Gear noise from two 16 mm motors would reach a camera's microphone through the metal chassis, so this part goes between each motor's face and its metal support, in a gap that is 0.8 mm when the screws are tight. The motor's face has a central pilot 6.5 mm across and 1.5 mm high, which must pass through into the support, and two M2 screws 11 mm apart on a line through the centre. Gear grease may reach it, and at two per camera the need is 20,000 a year.

The pad has to fill 0.8 mm under pressure, so it is cut from 1 mm sheet and the screws squeeze it by a fifth. That keeps it in contact on both sides without letting the motor rock. NBR stands grease, which would swell natural rubber.

It is flat, so a steel-rule die cuts outline and holes in one stroke. The outline is 16 x 13.4 mm with 4 mm corners. The pilot's hole is 6.7 mm and the screws' holes are 2.2 mm, which leaves strips of 1.05 mm between them.

The pilot locates the motor in the support, so the pad needn't be accurate. The screws still join metal to metal, so it softens the noise but doesn't cut it off.

The model, in OpenSCAD:

```openscad
// Motor pad.

$fn = 96;

MOTOR_D = 16;
MOTOR_PILOT = [6.5, 1.5];
MOTOR_HOLES = 11;
PAD_FREE = 1;

PAD_SIZE = [MOTOR_D, 13.4];
PAD_R = 4;
PAD_HOLES = [
    [MOTOR_PILOT[0] + 0.2, [0, 0]],
    [2.2, [-MOTOR_HOLES / 2, 0]],
    [2.2, [MOTOR_HOLES / 2, 0]]
];

module motor_pad() {
    linear_extrude(PAD_FREE)
        difference() {
            offset(r = PAD_R)
                square(PAD_SIZE - 2 * [PAD_R, PAD_R], center = true);
            for (hole = PAD_HOLES)
                translate(hole[1])
                    circle(d = hole[0]);
        }
}

motor_pad();
```
